Design the piece that holds down the plastic lid on a drone's hub. Positions are from the hub's centre, in plan.

- The lid is 2.5 mm thick, with a flat top and a central opening of 105 mm. A drain well of 100 mm bore and 104 mm outside diameter ends under that opening.
- Twelve M4 threads lie in the plate below, at (±90, 0), (±90, ±55), (0, ±97) and (±50, ±97) mm.
- A foam gasket under the lid follows the line of those threads. It pushes up with roughly 500 N in all, and needs even pressure.
- Two satellite antennas lie under the lid; their inner edges are 152 mm from the centre. No metal may cover them.
- Nothing should stand up to catch slings or hands.
- It lives in rain and sun. One is needed per aircraft, 50 a year.

Screw heads alone would press the thin lid at twelve points and let it bulge between them. A flat ring spreads the force along the gasket, so I cut one from 4 mm 6061 sheet by laser. That needs no tool for 50 a year.

The bore is 100 mm, the same as the well's. The ring therefore covers the raw edge of the lid's opening and leaves only a 2.5 mm groove in the drain. The outside diameter is 265 mm: the edge lies 23 mm beyond the farthest screw and stays 19 mm short of the antennas.

The twelve holes are countersunk for M4, so the heads lie flush. A countersink meets the 4.5 mm hole 2.2 mm down, which leaves 1.8 mm of full hole under it in the 4 mm sheet. Each screw holds about 42 N of gasket force.

The part in CadQuery (millimetres):

```python
"""Lid ring."""

import cadquery as cq

CLEAR = {3: 3.4, 4: 4.5, 5: 5.5, 6: 6.6, 8: 9.0}
COUNTERSINK = 2.24  # head of an ISO 10642 screw, in diameters
RING_D, RING_T = 265, 4
RING_SCREWS = [(x, y) for x in (-90, 90) for y in (-55, 0, 55)] + [(x, y) for y in (-97, 97) for x in (-50, 0, 50)]
WELL_D = 100

ring = (
    cq.Workplane("XY")
    .circle(RING_D / 2)
    .circle(WELL_D / 2)
    .extrude(RING_T)
    .faces(">Z")
    .workplane(origin=(0, 0, RING_T))
    .pushPoints(RING_SCREWS)
    .cskHole(CLEAR[4], COUNTERSINK * 4, 90)
)

result = ring
```
